- Job: a fixed track on a toy's hip that a pinion climbs to straighten the folded body, and that then holds the body upright.
- Datum: waist axis; angles from the rear, upward positive. Axially, the hip bracket's outer face.
- Pinion: 9 teeth, module 0.5, 20 degrees, shift +0.4, on a 15.18 mm radius. It stands at 90 degrees upright, where it must be free, and at 223 folded. It slides in from outside and rests from 0.2 mm outside the datum to 2.8 inside. A 52-tooth gear on the waist axis shares it.
- Mounting: two 4.4 mm posts, 9.8 mm forward and 17.3 down, and 20.8 forward and 14.3 down. A second plate clamps at 2.5 mm outside.
- Torso peg: 2.4 mm square, corner toward the axis, radius 15.3 mm, at 50 degrees upright, reaching out to 0.5 mm inside the datum. Hold it with about 0.05 N m.
- Body torque 0.1 N m; 60,000 a year.

A pinion between a 52-tooth gear and a concentric ring needs 52 + 2 × 9 = 70 inside teeth. Only an arc is used. Its first tooth is at 100.5 degrees, so the pinion is free when the body is upright, and it runs to 231.5 degrees, past the folded position.

The teeth are 2.6 mm wide and pointed at the outer end, where the pinion enters. The load is 0.1/0.0175 = 5.7 N. It also pushes the arc outward, so the rim deepens toward its foot to stay in mesh. A 3 mm deep pocket keeps that part from becoming a solid lump.

The foot is 2.5 mm thick. One post hole is round and the other slightly long, along the line between the posts, so spacing errors don't jam it.

Acetal lets the latch be part of the moulding: a finger about 11 mm long, tapering from 1.8 to 1.1 mm. It bends 0.85 mm as the peg passes. Its nose has a 25 degree flank to enter and a 45 degree flank to hold.

The part in CadQuery (millimetres):

```python
"""Gear B. Inside teeth on a fixed arc: the pinion climbs it and straightens the body.
The origin is on the waist axis, x to the rear and y up. z = 0 is the foot's outer face, 2.5 outside the bracket's, and z runs inward.
B_X, B_TEETH_X, B_BACK_X and RIGHT_LUG are places along that axis from the toy's middle; the bracket's outer face is at -21.9."""

import math
import cadquery as cq

WALL, LIMB_WALL = 1.2, 1.5
PLAY = 0.2  # running fits, on the diameter
SEAT_PLAY = 0.1  # locating fits
MODULE, PRESSURE, BACKLASH, PROFILE_SHIFT = 0.5, 20.0, 0.08, 0.4
NIP = 0.07  # each pair stands that much closer than its pitch circles, as the tooth force opens it by the play of the bearings
POINT, POINT_THIN, POINT_LOW = 0.4, 0.35, 0.5  # teeth that slide into mesh are pointed: over that length, that much thinner and that many modules lower
PINION = 9
HIP_TEETH = 52
RING = HIP_TEETH + 2 * PINION


def sin(a): return math.sin(math.radians(a))


def cos(a): return math.cos(math.radians(a))


def tan(a): return math.tan(math.radians(a))


def polar(r, a, about=(0, 0)): return about[0] + r * cos(a), about[1] + r * sin(a)


def bearing(a, b): return math.degrees(math.atan2(b[1] - a[1], b[0] - a[0]))


WAIST = (0.0, 0.0)
B_X = (-24.4, -19.0)
B_TEETH_X = -21.6  # the teeth's outer end, 0.3 inside the bracket's outer face: the pinion is 0.4 clear of the second plate's own teeth when it enters these
RIGHT_LUG = (-21.9, -20.4)
POSTS = ((-9.8, -17.3), (-20.8, -14.3))  # they carry this gear and the second plate
POST_D = 4.4
B_OUTER_R, B_RIM_R, B_ARC, B_FIRST_TOOTH = 21.3, 18.6, (88, 231.5), 100.5
B_BACK, B_BACK_R, B_BACK_X = (-5.0, -1.5), 22.8, -19.7  # B deepens toward its foot, so that it stays in mesh
B_POCKET, B_POCKET_DEPTH = (113, 203), 3.0
LATCH_R, LATCH_AT, LATCH_PEG, LATCH_ROUND = 15.3, 50.0, 2.4, 0.3
LATCH_FINGER, LATCH_DEPTH, LATCH_PRELOAD = (1.8, 1.1), 1.1, 0.06  # thickness at root and tip; depth between the unrounded points


def top(z): return cq.Workplane("XY", origin=(0, 0, z))


def sector(z, r, a0, a1):
    return top(z).polyline([(0, 0), *(polar(r, a0 + (a1 - a0) * k / 4) for k in range(5))]).close()


def rim(at, r, inner_r, a0, a1, height):
    """What a disc at the given place leaves outside a circle round the waist, from angle a0 to a1."""
    return (
        top(0).moveTo(*at).circle(r).extrude(height)
        .cut(top(0).circle(inner_r).extrude(height))
        .intersect(sector(0, 40, a0, a1).extrude(height))
    )


def toothed(z, teeth, shift, phase=0.0, addendum=1.0, dedendum=1.25, thinned=BACKLASH):
    """An involute gear's outline, with a tooth at the angle phase. Its root is outside the base circle."""
    pitch = MODULE * teeth / 2
    base, tip, root = pitch * cos(PRESSURE), pitch + MODULE * (addendum + shift), pitch - MODULE * (dedendum - shift)
    middle = (root + tip) / 2
    involute = lambda a: math.degrees(tan(a)) - a
    at_pitch = math.degrees((MODULE * (math.pi / 2 + 2 * shift * tan(PRESSURE)) - thinned) / (2 * pitch))
    half = lambda r: at_pitch + involute(PRESSURE) - involute(math.degrees(math.acos(base / r)))
    outline = top(z).moveTo(*polar(root, phase - half(root)))
    for k in range(teeth):
        a, b = phase + 360 * k / teeth, phase + 360 * (k + 1) / teeth
        outline = (
            outline
            .threePointArc(polar(middle, a - half(middle)), polar(tip, a - half(tip)))
            .lineTo(*polar(tip, a + half(tip)))
            .threePointArc(polar(middle, a + half(middle)), polar(root, a + half(root)))
            .lineTo(*polar(root, b - half(root)))
        )
    return outline.close()


def foot_of_sectors(z, height, more=0.0):
    """The outline that the bracket, this gear and the second plate share round the two posts."""
    rear, fore = POSTS
    web = [polar(1.3 + more, 90, rear), polar(0.2 + more, 90, fore), polar(3.3, 260, fore), polar(3.3, 260, rear)]
    return (
        top(z).pushPoints(POSTS).circle(POST_D / 2 + WALL + more).extrude(height)
        .union(top(z).polyline(web).close().extrude(height))
    )


def post_seats(height):
    """Round on the rear post. On the front one close across the line of the two, and free along it."""
    d = POST_D + SEAT_PLAY / 2
    return (
        top(0).pushPoints([POSTS[0]]).circle(d / 2).extrude(height)
        .union(top(0).pushPoints([POSTS[1]]).slot2D(0.3 + d, d, bearing(*POSTS)).extrude(height))
    )


def ring_gaps(z, end):
    """The room inside gear B's teeth. They reach in by NIP, from a pinion that stands in by as much."""
    return toothed(z, RING, PROFILE_SHIFT - 2 * NIP / MODULE, B_FIRST_TOOTH + 180 / RING, 1.3, 0.7 - POINT_LOW * end, -BACKLASH - POINT_THIN * end)


LATCH_ROOT = polar((B_RIM_R + B_OUTER_R) / 2, B_ARC[0])


def latch_finger(z, height):
    """Its nose holds on a flank of 45 degrees and lets the peg in on one of 25. It bends 0.85, and holds about 0.05 N m."""
    point = polar(LATCH_DEPTH - LATCH_PRELOAD, LATCH_AT + 90, polar(LATCH_R + LATCH_PEG / math.sqrt(2) - LATCH_DEPTH, LATCH_AT))
    hold, ramp = polar(2, LATCH_AT - 45, point), polar(3.4, LATCH_AT + 65, point)
    outline = [point, hold, polar(LATCH_FINGER[1], LATCH_AT, hold), polar(LATCH_FINGER[1], LATCH_AT, ramp), polar(LATCH_FINGER[0] / 2, B_ARC[0], LATCH_ROOT),
               polar(0.5, B_ARC[0] + 90, LATCH_ROOT), polar(-LATCH_FINGER[0] / 2, B_ARC[0], LATCH_ROOT), ramp]
    return (
        top(z).polyline(outline).close().extrude(height)
        .edges(cq.selectors.NearestToPointSelector((*point, z + height / 2)))
        .fillet(LATCH_ROUND)
    )


width, foot, start = B_X[1] - B_X[0], RIGHT_LUG[0] - B_X[0], B_TEETH_X - B_X[0]

points = cq.Solid.makeLoft([ring_gaps(start, 1).val(), ring_gaps(start + POINT, 0).val()], True)
teeth = (
    top(start).circle(B_RIM_R + 0.5).extrude(width - start)
    .intersect(sector(start, 30, B_FIRST_TOOTH - 180 / RING, B_ARC[1]).extrude(width - start))
    .cut(ring_gaps(start + POINT, 0).extrude(width - start - POINT))
    .cut(cq.Workplane(obj=points))
)

web = [polar(B_OUTER_R - 0.5, 205), polar(B_RIM_R + 0.3, B_ARC[1] - 1), *POSTS]
gear = (
    rim(WAIST, B_OUTER_R, B_RIM_R, *B_ARC, width)
    .union(rim(B_BACK, B_BACK_R, B_RIM_R, B_ARC[0], bearing(WAIST, POSTS[1]) + 360, B_BACK_X - B_X[0]))
    .union(teeth)
    .cut(foot_of_sectors(foot, width, PLAY))
    .union(foot_of_sectors(0, foot).union(top(0).polyline(web).close().extrude(foot)))
    .union(latch_finger(start, width - start))
    .cut(rim(B_BACK, B_BACK_R - LIMB_WALL, B_RIM_R + LIMB_WALL, *B_POCKET, B_POCKET_DEPTH))
    .cut(post_seats(foot))
)

result = gear
```
